A tray handling machine stands on eight levelling feet, and each foot's M20 spindle screws into a threaded piece that is fixed under a steel base tube. The tube's underside is 88 mm above the floor and has a 30 mm hole; its wall is 12 mm thick, or 10 mm at two of the feet. The foot's hexagon reaches 37 mm above the floor, and a lock nut 10 mm high must also fit between it and the tube, with at least 20 mm left for levelling. On an uneven floor two feet may carry the loaded machine, which puts 14 kN on one. The shop is indoors and dry. 320 are needed a year.

The tube wall alone would give an M20 thread only 10 to 12 mm, so the bush adds length below it. A 12 mm flange and a 12 mm spigot together make 24 mm of thread, 1.2 times the diameter. The flange leaves 51 - 12 - 10 = 29 mm for levelling.

The tube rests on the flange, so the weld does not carry the weight. With a 50 mm flange round a 30 mm hole, 14 kN presses on 1,257 mm², which is 11 MPa. The spigot is 29.8 mm, an easy fit that centres the bush while it is welded. In the thinner wall it stands 2 mm proud inside, where nothing is in its way.

S235 welds well to the tube. The piece is round throughout, so it is turned, drilled and tapped from a sawn blank. Chamfers of 1 mm break the flange's lower edge and the spigot's end.

The model, in CadQuery:

```python
"""Foot bush. Welded into the base; the M20 spindle of a levelling foot runs in it.

z runs up from the tube's underside, which is 88 above the floor.
"""

import cadquery as cq

TUBE_WALL = 12
BUSH_D, BUSH_H, BUSH_SPIGOT = 50, 12, 30


def turned(profile):
    """Revolves (diameter, z) points about z."""
    return (
        cq.Workplane("XZ")
        .polyline([(d / 2, z) for d, z in profile])
        .close()
        .revolve(360, (0, 0), (0, 1))
    )


result = turned([(20, -BUSH_H), (BUSH_D - 2, -BUSH_H), (BUSH_D, 1 - BUSH_H), (BUSH_D, 0), (BUSH_SPIGOT - 0.2, 0),
                 (BUSH_SPIGOT - 0.2, TUBE_WALL - 1), (BUSH_SPIGOT - 2.2, TUBE_WALL), (20, TUBE_WALL)])
```
